A walking robot's shin has a rounded nose in front of the knee, which meets furniture and floors first. This part guards and dresses it.

Measured from the knee axis, on the leg's middle plane:
- The nose's front is 68 mm ahead at axis height, 63 mm at 35 below, 58 mm at 62 below and 53 mm at 92 below. Its half width there is 20, 23, 31 and 42 mm; at axis height, flats behind the guard cut the flanks to 18.5 mm.
- Two blind holes, 4 mm across, run straight back into the nose, 2 and 30 mm below the axis. They end 55 and 51 mm ahead of it.
- The thigh's front edge is 29 mm above the axis. The shin can swing 5° past straight, which lifts the nose about 6 mm.
- Loads are knocks and scuffs; no joint force passes through.
- Visible, painted, replaceable from the front.
- 400 a year.

The guard has to follow a curved nose closely and look the same on every leg, so it is injection moulded in PC-ABS, which takes knocks and paint.

Its inside stands 0.6 mm off the shin's surface and its outside 2.5 mm off, which leaves a wall of about 1.9 mm. The gap keeps casting variation from lifting the edges. The facets are rounded less than the shin's, so the guard reads as a separate plate.

Two pegs on the back enter the 4 mm holes. They taper from 3.7 mm near the tip to 3.9 mm at the nose's surface, and each carries three lengthwise crush ribs, 0.4 mm wide. The ribs reach 3.96 mm across near the tip, so they start easily, and about 4.15 mm at the surface. A solid round peg of that size would end in far too heavy a press. Over the 7.6 mm next to the surface it would be squeezed by up to 0.15 mm, at about 40 MPa on average; on 95 mm² and with a friction of 0.2 that makes some 760 N a peg, more than the 680 N or so that tears it. No hand pulls such a guard off. The ribs bear on only 9 mm²; crushed at about 50 MPa, they hold with about 90 N a peg, 180 N for the guard. No screw shows, and a scuffed guard pulls off forward with a firm pull of both hands. Pegs and shell both draw along that direction. Solid pegs would be about twice as thick as the wall and leave sink marks on the painted front. So each has a 2 mm hole down its middle, from the tip to the wall, where draft narrows it to 1.8 mm. That leaves 0.85 mm round it at the tip and 1.05 mm at the wall, which tears only at some 460 N.

The top edge ends about 16 mm above the axis. With the 6 mm lift it still clears the thigh's edge by about 7 mm.

The model, in CadQuery:

```python
"""Knee shield."""

import math
import cadquery as cq

DRAFT = 3  # degrees, on each side of a parting
SHIN_ROWS = [(-506, -20, 20, -36, 23, 0.8, 0.8, 0.8, 0.8, 0.6), (-470, -23, 23, -37, 24, 0.75, 0.75, 0.8, 0.8, 0.7), (-440, -24, 24, -36, 25, 0.6, 0.6, 0.7, 0.7, 0.9), (-405, -22, 22, -30, 25, 0.55, 0.55, 0.6, 0.6, 0.9),
             (-360, -22, 22, -29, 25, 0.55, 0.55, 0.6, 0.6, 0.9), (-300, -26, 26, -31, 29, 0.52, 0.52, 0.6, 0.6, 0.9), (-250, -32, 32, -35, 37, 0.52, 0.52, 0.6, 0.6, 0.9), (-205, -40, 40, -42, 46, 0.52, 0.52, 0.65, 0.6, 0.9),
             (-160, -44, 44, -48, 48, 0.52, 0.62, 0.7, 0.65, 0.85), (-122, -45, 45, -51, 46, 0.46, 0.68, 0.7, 0.68, 0.65), (-92, -42, 42, -53, 38, 0.3, 0.54, 0.7, 0.62, 0.35), (-62, -31, 31, -58, 23, 0.34, 0.42, 0.7, 0.6, 0.25),
             (-35, -23, 23, -63, 21, 0.44, 0.46, 0.8, 0.7, 0.25), (0, -20, 20, -68, 24, 0.52, 0.66, 0.85, 0.8, 0.3), (24, -20, 20, -68, 24, 0.66, 0.8, 0.85, 0.8, 0.3), (54, -20, 20, -56, 20, 0.8, 0.8, 0.85, 0.8, 0.3)]


def even(rows, count):
    """Rows at even steps, on curves that pass through the given ones and never overshoot them."""
    steps = [math.hypot(b[0] - a[0], max(abs(v - u) for u, v in zip(a[1:5], b[1:5]))) for a, b in zip(rows, rows[1:])]
    rates = [[(v - u) / h for u, v in zip(a, b)] for a, b, h in zip(rows, rows[1:], steps)]
    slopes = [rates[0], *([2 * p * q / (p + q) if p * q > 0 else 0 for p, q in zip(a, b)] for a, b in zip(rates, rates[1:])), rates[-1]]
    out = []
    for i in range(count):
        s, k = i * sum(steps) / (count - 1), 0
        while k < len(steps) - 1 and s > steps[k]:
            s, k = s - steps[k], k + 1
        t, h = s / steps[k], steps[k]
        out.append([(1 + 2 * t) * (1 - t) ** 2 * a + t * (1 - t) ** 2 * h * p + t * t * (3 - 2 * t) * b + t * t * (t - 1) * h * q for a, b, p, q in zip(rows[k], rows[k + 1], slopes[k], slopes[k + 1])])
    return out


def section(row):
    """A row's outline in two halves that lean in from their parting."""
    z, x0, x1, y0, y1, fx, fy, bx, by, crease = row
    ym = (y0 + y1) / 2
    lean, edges = math.tan(math.radians(DRAFT)), []
    for w in (x0, x1):
        corners = []
        for back, d, a, b in ((False, y0 - ym, fx, fy), (True, y1 - ym, bx, by)):
            quarter = [(0, d), (w * a, d - math.copysign(lean * w * a, d)), (w, d * b)]
            corners += [cq.Vector(u, ym + v, z) for u, v in (quarter[::-1] if back else quarter)]
        blends = [(c + (a - c) * (crease / 2), c, c + (b - c) * (crease / 2)) for a, c, b in zip(corners, corners[1:], corners[2:])]
        ends = [corners[0], *(p for blend in blends for p in blend[::2]), corners[-1]]
        edges += [cq.Edge.makeBezier(list(blend)) for blend in blends]
        edges += [cq.Edge.makeLine(a, b) for a, b in zip(ends[::2], ends[1::2])]
    return cq.Wire.assembleEdges(edges)


def skin(rows, wall, ends=(0, 0)):
    """A smooth solid through rows. With wall: the room inside it, or with a negative one a solid that stands off it. ends: how far it runs past the first and last row."""
    rows = even(rows, min(max(round(abs(rows[-1][0] - rows[0][0]) / 16), 12), 26))
    near = [(rows[max(k - 1, 0)], rows[min(k + 1, len(rows) - 1)]) for k in range(len(rows))]
    rows = [[r[0], *(r[i] + wall * min(math.hypot(1, (b[i] - a[i]) / (b[0] - a[0])), 3.5) * (1 if i % 2 else -1) for i in range(1, 5)), *r[5:]] for r, (a, b) in zip(rows, near)]
    rows[0][0] -= ends[0]
    rows[-1][0] += ends[1]
    return cq.Workplane(obj=cq.Solid.makeLoft([section(r) for r in rows]))


def outline(plane, corners):
    """A closed profile from corners (u, v) or (u, v, radius), the first and last of them sharp."""
    profile = plane.moveTo(*corners[0])
    for before, corner, after in zip(corners, corners[1:], corners[2:]):
        if len(corner) == 2:
            profile = profile.lineTo(*corner)
            continue
        p, radius = cq.Vector(*corner[:2]), corner[2]
        a, b = (cq.Vector(*before[:2]) - p).normalized(), (cq.Vector(*after[:2]) - p).normalized()
        half = a.getAngle(b) / 2
        run = radius / math.tan(half)
        start, end = p + a * run, p + b * run
        middle = p + (a + b).normalized() * (radius / math.sin(half) - radius)
        profile = profile.lineTo(start.x, start.y).threePointArc((middle.x, middle.y), (end.x, end.y))
    return profile.lineTo(*corners[-1]).close()


SHIELD_EDGE = [(-120, 21.5), (-64, 15), (-57, 0, 20), (-44, -35, 40), (-38, -68, 12), (-52, -98), (-120, -105)]
SHIELD_PEGS = [(0, -56, -2), (0, -52, -30)]


def make_knee_shield():
    """A faceted guard on the knee's nose."""
    rows = [r for r in SHIN_ROWS if -130 < r[0] < 30]
    outside = skin([(*r[:-1], 0.12) for r in rows], -2.5)
    room = skin(rows, -0.6, ends=(1, 1))
    side = outline(cq.Workplane("YZ", origin=(-80, 0, 0)), SHIELD_EDGE).extrude(160)

    for x, y, z in SHIELD_PEGS:
        # hollow, against sink marks
        peg = (
            cq.Workplane("XY", origin=(x, y, z))
            .polyline([(0.8, -25), (2.07, -25), (1.85, -2), (1.6, -1.5), (1, -1.5)])
            .close()
            .revolve(360, (0, 0, 0), (0, 1, 0))
        )
        room = room.cut(peg)
        # their crush ribs
        rib = (
            cq.Workplane("YZ", origin=(x - 0.2, y, z))
            .polyline([(-25, 1.5), (-2, 1.6), (-2.5, 1.98), (-25, 2.2)])
            .close()
            .extrude(0.4)
        )
        for angle in (0, 120, 240):
            room = room.cut(rib.rotate((x, y, z), (x, y + 1, z), angle))
        side = side.union(cq.Workplane("XY").box(8, y + 66, 8, centered=(True, False, True)).translate((0, -66, z)))

    return outside.cut(room, clean=False).intersect(side, clean=False)


result = make_knee_shield()
```
